- The platform that carries a lidar and a computer on a hopping robot.
- Origin at its centre, y to the rear.
- Supports: four posts below, M2.5, 55 mm out on the diagonals.
- Lidar on top: flat base 61 x 65 mm, M3 threads at (±18, ±24). Its plug, 12 mm thick with its axis 14 mm above the deck, reaches back to y = 59, and a 10 mm wide boot drops from it past the deck.
- Computer below: M2 on a 58 mm square. Motion sensor below: M2 at (±9.5, 0), to move rigidly with the lidar.
- Guard hoops on top: half circles of 73 mm radius, centred 3 mm above the deck, with feet on the diagonals, 63 to 73 mm out, with M2 bracket screws at 69.7 mm, 4 mm to one side.
- Load: 640 N down in the worst landing. The robot also topples, and a backward fall mustn't land on the plug.
- Five a year, light.

Four supports on the diagonals and guard feet beyond them suggest a four-pointed star. I rout it from 2 mm 7075 sheet and anodise it.

In the worst landing each post carries 160 N, about 10.5 mm outside the corner of the lidar's base. The star is some 23 mm wide there, so the bending stress is 6 × 160 × 10.5 / (23 × 2²) ≈ 110 MPa, and 2 mm is enough. The tips reach 76 mm, just past the hoops' feet. Between them the edge curves in to 35 mm from the centre, and four 14 mm windows save a little more.

The screws for computer and sensor go in from above, under the lidar, so their holes are countersunk flush and its base lies flat.

Two horns, 6 mm wide, run back to y = 75, 16 mm past the plug, to shield it. Horns that end at y = 65 are too short: seen from the side, flat ground that touches their tips meets the hoops at y = 44, 44 mm above the deck. At 17 mm up, the top of the 6 mm flat on the plug's end, that ground lies at y = 65 − 17 × 21 / 44 ≈ 57, and the plug sticks out 2 mm beyond it. With tips at y = 75 the ground meets the hoops at y = 38, 54 mm up, and lies at y = 75 − 17 × 37 / 54 ≈ 63, which puts the plug some 4 mm inside; whether the horns shield it in every backward fall is to be tested. They stand 18 mm apart, and the plug's boot drops between them.

The model, in CadQuery:

```python
"""Deck."""

import math
import cadquery as cq

SIDES = (-1, 1)
CLEAR = {2: 2.2, 2.5: 2.7, 3: 3.2}  # ISO 273, fine series
SUNK_HEAD = {2: (4.5, 1.3), 3: (6.7, 2)}  # ISO 10642: head diameter, key
ARM_TURNS = (225, 315, 45, 135)  # front left, front right, rear right, rear left
POST_R = 55
POST_M = 2.5
DECK_T = 2
DECK_REACH, DECK_TIP_W, DECK_WAIST, DECK_TIP_R = 76, 15, 35, 3
DECK_WINDOW_D, DECK_WINDOW_R = 14, 22
HORN_X, HORN_W, HORN_REACH = 12, 6, 75  # flat ground across the horns' tips and the hoops stays clear of the lidar's plug
HOOP_R = 73
HOOP_T = 3
BRACKET_L = 10
BRACKET_T = 5
BRACKET_R = HOOP_R - BRACKET_L / 2
BRACKET_SIDE = (HOOP_T + BRACKET_T) / 2
BRACKET_HOLE_X = 1.7
LIDAR_HOLES = (36, 48)
PC_PITCH = 58
SENSOR_PITCH = 19


def polar(r, angle, side=0):
    """The point r along a line at that angle, and side to the left of it."""
    a = math.radians(angle)
    return (r * math.cos(a) - side * math.sin(a), r * math.sin(a) + side * math.cos(a))


def corners(w, l):
    return [(sx * w / 2, sy * l / 2) for sx in SIDES for sy in SIDES]


POST_HOLES = [polar(POST_R, a) for a in ARM_TURNS]
BRACKET_HOLES = [polar(BRACKET_R + BRACKET_HOLE_X, a, BRACKET_SIDE) for a in ARM_TURNS]
PC_HOLES = corners(PC_PITCH, PC_PITCH)
SENSOR_HOLES = [(s * SENSOR_PITCH / 2, 0) for s in SIDES]

outline = cq.Workplane("XY").moveTo(*polar(DECK_REACH, ARM_TURNS[0], -DECK_TIP_W / 2))
for a in ARM_TURNS:
    outline = outline.lineTo(*polar(DECK_REACH, a, DECK_TIP_W / 2)).threePointArc(
        polar(DECK_WAIST, a + 45), polar(DECK_REACH, a + 90, -DECK_TIP_W / 2)
    )

horns = (
    cq.Workplane("XY")
    .pushPoints([(s * HORN_X, HORN_REACH / 2) for s in SIDES])
    .slot2D(HORN_REACH, HORN_W, 90)
    .extrude(DECK_T)
)

deck = (
    outline.close()
    .extrude(DECK_T)
    .union(horns)
    .edges("|Z")
    .filter(lambda e: e.Center().y < HORN_REACH - HORN_W)
    .fillet(DECK_TIP_R)
)

deck = (
    deck.faces(">Z")
    .workplane(origin=(0, 0, 0))
    .polarArray(DECK_WINDOW_R, 0, 360, 4)
    .hole(DECK_WINDOW_D)
)
for holes, m in ((BRACKET_HOLES, 2), (POST_HOLES, POST_M), (corners(*LIDAR_HOLES), 3)):
    deck = deck.pushPoints(holes).hole(CLEAR[m])
deck = deck.pushPoints(PC_HOLES + SENSOR_HOLES).cskHole(CLEAR[2], SUNK_HEAD[2][0], 90)  # flush under the lidar

result = deck
```
